Behind this cover, at the tail of a mobile robot, lies the battery. Staff take the cover off by hand, without tools.

Datum: the floor, and the upright axis of the tail's round end.

- Below: a skirt of 310 mm outer radius, upright at its top edge, at height 150 mm.
- Above: the tower, of 290 mm radius, whose base plate begins at 383 mm.
- Beside: side skins ending 234 mm each side of the centre.
- Inside: a deck edge of 285 mm radius at height 342 mm. Two magnetic cleats, 30° each side of the centre, are bonded to the cover there.
- Visible surface, wiped with disinfectant.
- 50 a year.

At 50 a year, a large curved cover suits vacuum forming: the tool is cheap and one-sided. ABS forms, trims and paints well.

The outside continues the skirt's 310 mm radius up to 235 mm, then draws in on a tangent arc towards the tower's 290 mm. No step shows at either end. At the side edges the wall still stands at least 35° to the direction of pull, so the part leaves the tool freely.

The wall is 3 mm. At the deck it passes at least 11 mm outside the edge, which leaves room for the cleats. All edges stop 0.8 mm short of the neighbouring lines, so the cover comes off without rubbing, and the top edge is rounded to 2 mm.

Magnets need a place to pull. A notch 60 mm wide and 20 mm high is routed into the lower edge for the fingers, with 9 mm corners.

The part in CadQuery (millimetres):

```python
"""Battery skin."""

import math
import cadquery as cq

BELT_R = 310
TOP_R = 290
BELT_Z, BASE_H = 235, 383
SKIN = 3
SEAM = 0.8
SEAM_X = 234
BRIM_R = 2
REAR_SPLIT = 150  # between rear skirt and battery skin
GRIP, GRIP_R = (60, 20), 9  # finger notch in the battery skin


def girth(z, inset=0):
    """The radius of a base end at a height above the belt, drawn in on an arc."""
    rise, fall = BASE_H - BELT_Z, BELT_R - TOP_R
    arc = (rise ** 2 + fall ** 2) / (2 * fall)
    return BELT_R - arc + math.sqrt((arc - inset) ** 2 - (z - BELT_Z) ** 2)


def barrel(low, high, inset=0):
    """A base end as a solid about its own axis, from the straight belt up into the shoulder."""
    middle = (BELT_Z + high) / 2
    return (
        cq.Workplane("XZ")
        .moveTo(0, low)
        .lineTo(BELT_R - inset, low)
        .lineTo(BELT_R - inset, BELT_Z)
        .threePointArc((girth(middle, inset), middle), (girth(high, inset), high))
        .lineTo(0, high)
        .close()
        .revolve(360, (0, 0, 0), (0, 1, 0))
    )


low, high = REAR_SPLIT + SEAM, BASE_H - SEAM

rear_half = (
    cq.Workplane("XY")
    .box(2 * (SEAM_X - SEAM), 400, high + 1, centered=(True, False, False))
    .translate((0, -400, 0))
)

grip = (
    cq.Workplane("XZ")
    .center(0, low)
    .rect(GRIP[0], 2 * GRIP[1])
    .extrude(400)
    .edges("|Y")
    .fillet(GRIP_R)
)

skin = (
    barrel(low, high)
    .faces(">Z")
    .edges()
    .fillet(BRIM_R)
    .cut(barrel(low - 1, high + 1, SKIN))
    .intersect(rear_half)
    .cut(grip)
)

result = skin
```
